A slotted encoder disc turns on the rear shaft of a stepper motor. It needs protection from fingers and loose leads, and its sensor board needs a firm seat. All distances are from the motor's rear face and its axis.

- Motor: two M2.5 threads, 9.525 to either side of the axis, 5 deep; shaft 5 in diameter.
- Disc: 32 in diameter, 7.2 to 7.7 behind the face.
- Sensor board: top face 19.2 below the axis; two M2.5 screws from below, 11.5 behind the face and 11.75 to either side. Its light barriers fill the middle 11.2 of the width and must sit true to the disc within a few tenths.
- Room: 20.75 to either side. Above, a cover slopes down rearward at 40°, 21.2 over the axis at 6.5 behind the face.
- No outside load; indoor air.
- Yearly need: 800.

One bent sheet can both shield the disc and hold the board, so sensor and disc share the motor's face as their reference. It is 1.5 mm DC01, laser cut, bent and zinc plated.

The side flanges reach 12 back, past the disc, with outer faces 20 from the axis: 2.5 clear of the disc inside and 0.75 clear of the room outside. The top flange stops at 6.5, because at 12 the sloping cover is only 16.6 above the axis and would hit it. It ends 0.7 short of the disc, so from above the cover does the shielding; with the cover off, the disc's top is bare.

Two feet 9.6 wide carry the board and reach 16.3 back. The 13.9 between them leaves the light barriers 1.35 a side. Their 4.2 holes take clinch nuts, so the board is screwed on from below. M2.5 clinch nuts ask for 4.8 from the hole's middle to any edge, and the feet give just that at their sides and rear ends. Feet 7.5 wide that reach 16 back would leave only 3.75 and 4.5: the edges would bulge and the nuts hold less. The holes on the motor are 2.7 for M2.5 screws, which lets the guard shift by only 0.1 either way. A 12 mm opening clears the shaft.

The part in FreeCAD (millimetres):

```python
"""Encoder guard. z = 0 lies on the motor's rear cap; the flanges point to -z."""

import math

import FreeCAD as App
import Part
from FreeCAD import Vector

SHEET = 1.5
BEND_R = 1.2
BEND_OUT = BEND_R + SHEET
CLINCH_HOLE = 4.2
MOTOR_L = 60
ENCODER_HOLES = 19.05  # the usual pattern for encoders
GUARD_HALF = 20
GUARD_ARM = 23
GUARD_SIDE_L = 12
GUARD_TOP_L = 6.5
GUARD_HOLE = 12
GUARD_SCREW_HOLE = 2.7  # a close fit on M2.5 locates the light barriers
GUARD_FOOT = (11.75, 9.6, 16.3)  # distance from the middle, width, length; the clinch nuts need 4.8 from their middles to any edge
GUARD_FOOT_DROP = 19.2  # below the axis
SENSOR_SCREW_X = -71.5


def strip(reach, length, width, angle):
    """Bent sheet from the axis out to reach, then down to -length; angle turns it from +x about z."""
    y = -width / 2
    bend_x = reach - BEND_OUT

    def point(x, z):
        return Vector(x, y, z)

    def on_bend(radius):
        d = radius * math.sqrt(0.5)
        return point(bend_x + d, d - BEND_OUT)

    section = Part.Wire([
        Part.makeLine(point(0, 0), point(bend_x, 0)),
        Part.Arc(point(bend_x, 0), on_bend(BEND_OUT), point(reach, -BEND_OUT)).toShape(),
        Part.makeLine(point(reach, -BEND_OUT), point(reach, -length)),
        Part.makeLine(point(reach, -length), point(reach - SHEET, -length)),
        Part.makeLine(point(reach - SHEET, -length), point(reach - SHEET, -BEND_OUT)),
        Part.Arc(point(reach - SHEET, -BEND_OUT), on_bend(BEND_R), point(bend_x, -SHEET)).toShape(),
        Part.makeLine(point(bend_x, -SHEET), point(0, -SHEET)),
        Part.makeLine(point(0, -SHEET), point(0, 0)),
    ])
    solid = Part.Face(section).extrude(Vector(0, width, 0))
    return solid.rotated(Vector(0, 0, 0), Vector(0, 0, 1), angle)


arm = GUARD_ARM / 2
foot_y, foot_w, foot_l = GUARD_FOOT
bottom = BEND_OUT - GUARD_FOOT_DROP
plate_w = 2 * foot_y + foot_w

plate = Part.makeBox(plate_w, arm - bottom, SHEET, Vector(-plate_w / 2, bottom, -SHEET))
strips = [
    strip(GUARD_HALF, GUARD_SIDE_L, GUARD_ARM, 0),
    strip(GUARD_HALF, GUARD_SIDE_L, GUARD_ARM, 180),
    strip(GUARD_HALF, GUARD_TOP_L, GUARD_ARM, 90),
]
holes = [Part.makeCylinder(GUARD_HOLE / 2, SHEET, Vector(0, 0, -SHEET))]
for side in (-1, 1):
    # Two feet carry the sensor board
    foot = strip(GUARD_FOOT_DROP, foot_l, foot_w, -90)
    strips.append(foot.translated(Vector(side * foot_y, 0, 0)))
    holes.append(Part.makeCylinder(
        CLINCH_HOLE / 2, SHEET,
        Vector(side * foot_y, -GUARD_FOOT_DROP, SENSOR_SCREW_X + MOTOR_L), Vector(0, 1, 0)))
    holes.append(Part.makeCylinder(
        GUARD_SCREW_HOLE / 2, SHEET, Vector(side * ENCODER_HOLES / 2, 0, -SHEET)))

guard = plate.multiFuse(strips).removeSplitter()
guard = guard.cut(holes)

result = guard
Part.show(result)
```
